A pump's supply pipe ends in a flat-faced union, so that the pipe can be taken out without turning it. The union's body, nut and gasket are bought. Wanted is the end that the pipe carries.

- Datum: the face that presses on the gasket.
- Gasket: EPDM, 38 mm outside, 27 inside, 2.3 thick.
- Nut: G1 1/4 thread, through which the piece must pass (38.95 mm clear). The hole in its end wall is 34.5 mm, and the nut reaches 8 mm past the datum when tight.
- Pipe: stainless, 33.7 × 2 mm, starting 24 mm from the datum.
- Water, 10 bar, 10 to 25 °C.
- 600 a year.

A collar for the nut to pull on and a neck for the weld: that is the whole part, turned from stainless 304 hollow bar.

The collar is 38.5 mm across, just small enough to pass the nut's thread. It covers the gasket and leaves a 2 mm ledge all round behind the nut's 34.5 mm hole. At 10 bar the joint is pushed apart with 1 MPa × 1134 mm² = 1.1 kN. On the ledge's 229 mm² that is 5 MPa, and the 4 mm thickness shears at under 3 MPa.

The neck has the pipe's 33.7 mm outside, so the nut slides over both. It is 20 mm long, which puts the weld 16 mm behind the tightened nut. The bore is 27.3 mm, close to the gasket's 27 mm. The seal face is cut last, in a second chucking.

The model, in build123d:

```python
"""Union tail, along z: the face that presses on the gasket lies at z = 61, and the neck points to +z."""

from build123d import *

PIPE_D = 33.7
PIPE_BORE = 27.3
UNION_FACE, UNION_END = 59, 85  # z of the union body's face, across the squeezed gasket (2 mm), and of the neck's end, where the pipe starts


def turn(*corners, mode=Mode.ADD):
    """A profile of (diameter, z) corners, revolved about z."""
    with BuildSketch(Plane.XZ) as profile:
        Polygon(*[(d / 2, z) for d, z in corners], align=None)
    revolve(profile.sketch, Axis.Z, mode=mode)


with BuildPart() as tail:
    turn((PIPE_BORE, UNION_FACE + 2), (38.5, UNION_FACE + 2), (38.5, UNION_FACE + 6), (PIPE_D, UNION_FACE + 6), (PIPE_D, UNION_END), (PIPE_BORE, UNION_END))

result = tail.part
```
